Under each end of a contact roller sits a load cell on a seat. The seat is to stand on a narrow frame rail, and I want a base plate between the two. Ten a year.

Measure along the rail from the roller's axis, with the seat's long side negative. The rail is 25 mm wide and runs from -120 to +160 mm. Its top slot takes M5 nuts anywhere but at -107.5 and +147.5 mm, where the heads of the screws into the rail's posts lie sunk in it. Two cross members, 25 mm wide, butt against the rail's inner side at -78 and +118 mm, with their tops flush with it. The seat's foot is 30 mm wide and runs from -109 to +33 mm. Its two M5 screws, at -58 and -14 mm, go down into the rail's slot. The seat's underside must lie 8 mm above the rail.

The load is about 200 N downward at the axis. The plate must stay in place when the seat comes off. It is outdoors and wet.

The plate is 8 mm thick, as the seat's height asks, and 250 × 50 mm in plan. It runs from -116 to +134 mm, so it lies on both cross members as well as on the rail. Its 50 mm width takes it 12.5 mm past the rail's inner side, onto their ends. That gives the seat a wider stand than the 25 mm rail could.

Three 5.5 mm holes lie on the rail's slot. Two pass the seat's screws. The third, at +105 mm from the plate's middle, lies at +114 mm from the axis, beyond the seat. Its screw holds the plate alone when the seat is off.

With support underneath along its length, 200 N hardly stresses it. 6061 aluminium, laser-cut, drilled in a jig and anodised, stands the weather.

The part in CadQuery (millimetres):

```python
"""Cell plate. The origin is the middle of its underside, 9 mm to the positive side of the roller's axis.

ROLL_X and CELL_PLATE_X are the places of the axis and of the plate's middle along the machine.
"""

import cadquery as cq

CLEARANCE = {3: 3.4, 4: 4.5, 5: 5.5, 6: 6.6, 8: 9, 10: 11}
ROLL_X = 306
CELL_PLATE, CELL_PLATE_X, SEAT_BOLTS, CELL_PLATE_BOLT = (250, 50, 8), 315, (-58, -14), 114


def plate(size, holes, d, radius=2):
    return (
        cq.Workplane("XY")
        .box(*size, centered=(True, True, False))
        .edges("|Z")
        .fillet(radius)
        .faces(">Z")
        .workplane(origin=(0, 0, size[2]))
        .pushPoints(holes)
        .hole(d)
    )


CELL_PLATE_SCREW = [(ROLL_X - CELL_PLATE_X + CELL_PLATE_BOLT, 0)]
CELL_PLATE_HOLES = CELL_PLATE_SCREW + [(ROLL_X - CELL_PLATE_X + x, 0) for x in SEAT_BOLTS]

result = plate(CELL_PLATE, CELL_PLATE_HOLES, CLEARANCE[5])
```
